Toothed belts run along both cheeks of a robot's forearm. Each belt needs a cover against dust and fingers. Sizes start from the wrist joint's axis, in mm.

- The cheek's flat face ends in a radius of 57 about that axis. It runs 381 back toward the elbow, narrowing to 51 each side. That end bows out by 12 and has corners of radius 24.
- M4 threads: pairs at 16, 96, 176, 256 and 336 back, from 51.7 each side at the first to 46.7 at the last. Two more lie at radius 52, 35° to either side of the centreline at the rounded end.
- Pulleys and shaft ends rise up to 13 above the face.
- The lower arm folds close past the cover, so height counts.
- A hose clip may be screwed on near the rounded end, with M4 screws.
- Two per arm: 240 a year.

With shaft ends 13 mm high, I make the pocket 14.5 mm deep, for 1.5 mm of clearance. A 3.5 mm top over it brings the cover to 18 mm.

It is milled from 6061 plate on both faces. For 240 a year that needs no pattern, and it gives a flat rim to seal on. The rim is 12.5 mm wide and follows the cheek's outline. The twelve screw holes lie about 5 mm in from its edge.

The screw heads sit only 6 mm above the cheek, in recesses 10 mm wide that open outward. So M4 x 12 screws are long enough, and no head stands out. A 7 mm bevel round the top takes away the corner that the lower arm would come nearest to.

Four M4 threads go through the top at 38 mm radius, 22° apart, for the hose clip. An M4 x 4 set screw closes each one that no clip uses, or dust would get in to the belt. The cover is painted.

The model, in CadQuery:

```python
"""Side cover."""

import math
import cadquery as cq

CLEARANCE = {3: 3.4, 4: 4.5, 5: 5.5, 6: 6.6, 8: 9, 10: 11, 12: 13.5, 16: 18}


def polar(radius, angle):
    return radius * math.cos(math.radians(angle)), radius * math.sin(math.radians(angle))


def spaced(count, pitch, middle=0):
    return [middle + (k - (count - 1) / 2) * pitch for k in range(count)]


FOREARM = 805
FORE_ROOT = 206
WRIST_Z = FOREARM - FORE_ROOT
CHEEK_R = 57
SIDE_START = 218
SIDE_HALF = 51
SIDE_COVER_H, SIDE_COVER_DEEP, SIDE_COVER_RIM, SIDE_COVER_BEVEL, SCALLOP = 18, 14.5, 12.5, 7, 10
SIDE_TAPER = (CHEEK_R - SIDE_HALF) / (WRIST_Z - SIDE_START)
SCREW_D, SCREW_GRIP = 4, 6
SIDE_COVER_SCREWS = [
    *((s * (CHEEK_R - 5 + v * SIDE_TAPER), v) for s in (-1, 1) for v in spaced(5, 80, -176)),
    polar(CHEEK_R - 5, 55),
    polar(CHEEK_R - 5, 125),
]
SIDE_COVER_PLUGS = [polar(38, a) for a in spaced(4, 22, 90)]  # close the threads for a hose clip


def side_block(height, inset=0):
    """A block with the outline of a cheek and its cover, about the wrist joint's axis; the elbow lies toward -Y."""
    start, r = SIDE_START - WRIST_Z + inset, CHEEK_R - inset
    lean = math.degrees(math.atan(SIDE_TAPER))
    touch = polar(r, -lean)
    half = touch[0] + (start + 12 - touch[1]) * SIDE_TAPER
    return (
        cq.Workplane("XY")
        .moveTo(*touch)
        .threePointArc((0, r), (-touch[0], touch[1]))
        .lineTo(-half, start + 12)
        .threePointArc((0, start), (half, start + 12))
        .close()
        .extrude(height)
        .edges("|Z")
        .edges("<Y")
        .fillet(24 - inset)
    )


def scallop_way(point):
    """The way, in degrees, in which a cover screw's recess opens."""
    return math.degrees(math.atan2(max(point[1], 0), point[0]))


cover = side_block(SIDE_COVER_H).faces(">Z").edges().chamfer(SIDE_COVER_BEVEL)
cover = cover.cut(side_block(SIDE_COVER_DEEP, SIDE_COVER_RIM))

for x, y in SIDE_COVER_SCREWS:
    way = scallop_way((x, y))
    dx, dy = polar(SCALLOP / 2, way)
    cover = cover.cut(
        cq.Workplane("XY", origin=(x + dx, y + dy, SCREW_GRIP))
        .slot2D(2 * SCALLOP, SCALLOP, way)
        .extrude(SIDE_COVER_H)
    )

cover = cover.cut(
    cq.Workplane("XY").pushPoints(SIDE_COVER_SCREWS).circle(CLEARANCE[SCREW_D] / 2).extrude(SCREW_GRIP)
)
cover = cover.cut(
    cq.Workplane("XY")
    .workplane(offset=SIDE_COVER_DEEP)
    .pushPoints(SIDE_COVER_PLUGS)
    .circle(SCREW_D / 2)
    .extrude(SIDE_COVER_H - SIDE_COVER_DEEP)
)

result = cover
```
